Small mirrors, dichroics and filters in a microscope must be held in their seats with about 1 N each side, so gently that the glass doesn't bend, and with no more than 2 mm of its edge covered. All positions are from the axis of an M2 thread in the holder: the straight edge of a rectangular glass runs 2.55 or 2.8 mm to one side, left-handed in one place and right-handed in the next, and the holder itself ends 2.2 mm to the other side; a round 25 mm filter has its centre 17.7 mm away. Every glass stands 0.2 mm above the holder's face, the screw head is 3.8 mm across, and the yearly need is 640.

The glass already stands 0.2 mm proud, so a flat spring is bent by the glass itself and needs no forming. It is laser-cut from 0.25 mm stainless spring steel 301, tumbled and passivated.

A 4 mm wide finger runs beside the glass, inside the holder's edge, and a 2 mm toe at its end reaches over. The toe covers at most 1.5 mm.

The raised finger slopes, so the toe bears on its near edge. That edge lies 10 mm from the hole's axis, 8.1 mm from the screw head's rim, and the toe is 1.5 mm wide. There the finger bends by 8.1³ / 3EI, 0.176 mm for each newton, and its twist adds 0.035 mm, as the glass's edge lies 2.55 mm off the finger's middle. The 0.2 mm then takes about 0.9 N, and the stress at the head is about 180 MPa, low for this steel. A toe 3 mm wide, with its near edge at 8.5 mm, would leave a lever of only 6.6 mm and press with about 1.6 N, over half more than the 1 N asked for. Turned over, the same blank serves the other hand; swung a little about its 2.2 mm hole, it also holds the round filter.

The model, in CadQuery:

```python
"""Glass clip. Its finger is bent up by the glass, which stands proud of the holder, and presses with about 0.9 N."""

import cadquery as cq

CLIP_T = 0.25

clip = (
    cq.Workplane("XY")
    .polyline([(-2, -2.4), (2, -2.4), (2, 10), (4, 10), (4, 11.5), (-2, 11.5)])  # the toe bears on its near edge, at y = 10
    .close()
    .extrude(CLIP_T)
    .edges("|Z exc (<X or <Y)")
    .fillet(0.5)
    .edges("|Z and (<X or <Y)")
    .fillet(1)
    .faces(">Z")
    .workplane(origin=(0, 0, 0))
    .hole(2.2)
)

result = clip
```
